A backup battery is strapped to the front of an upright laminate bulkhead in our aircraft. Its straps run across it and hold it back, but friction alone stops it sliding up or down. Please design a stop for its upper and lower ends, the same piece for both: 80 a year.

The battery is 80 mm wide, 110 mm high and 45 mm deep, and weighs 0.72 kg. The aircraft sees 3.8 g either way. Above the battery there are 18 mm to the fuselage shell. Below it the bulkhead is solid for 17 mm, down to an opening for cables, and the battery's 6.5 mm lead leaves its lower end 31 mm in front of the bulkhead. The battery is changed from the front, so nothing may reach over its front face. The place is dry, up to about 60 °C.

The load is small: 0.72 x 9.81 x 3.8 = 27 N. A plain piece of 15 x 15 x 3 mm aluminium angle, 60 mm long, is enough.

One leg is glued to the bulkhead and points away from the battery; the other stands forward beside the battery's end. The glued face is 60 x 15 mm, so the bond sees 27 / 900 = 0.03 MPa in shear and at most 27 x 15 / 2,250 = 0.2 MPa in peel, and needs no screws or holes. With 15 mm legs the upper stop fits the 18 mm under the shell, and the lower one fits the 17 mm above the opening and stays clear of the lead. The standing leg covers a third of the battery's 45 mm depth, which leaves the front free for changing it.

The angle is sawn to length, tumbled so that no edge cuts the battery's wrapping, and anodised.

The part in build123d (millimetres):

```python
"""Battery stop."""

from functools import cache
from build123d import *

CLEAT = (15, 3)
BATTERY_STOP = 60


def prism(plane, corners, a, b, r=0, mode=Mode.ADD):
    """A polygon on that plane, from a to b along its normal."""
    with BuildSketch(plane.offset(min(a, b))) as plan:
        Polygon(*(corners if sum(p[0] * q[1] - p[1] * q[0] for p, q in zip(corners, corners[1:] + corners[:1])) > 0 else corners[::-1]), align=None)
        if r:
            fillet(plan.vertices(), r)
    extrude(plan.sketch, abs(b - a), dir=plane.z_dir, mode=mode)


def angle_bar(plane, leg, wall, a, b):
    """Its corner lies on that plane's origin, and its legs along the plane's axes."""
    prism(plane, [(0, 0), (leg, 0), (leg, wall), (wall, wall), (wall, leg), (0, leg)], a, b)


@cache
def make_battery_stop():
    with BuildPart() as stop:
        angle_bar(Plane.YZ, *CLEAT, -BATTERY_STOP / 2, BATTERY_STOP / 2)
    return stop.part


result = make_battery_stop()
```
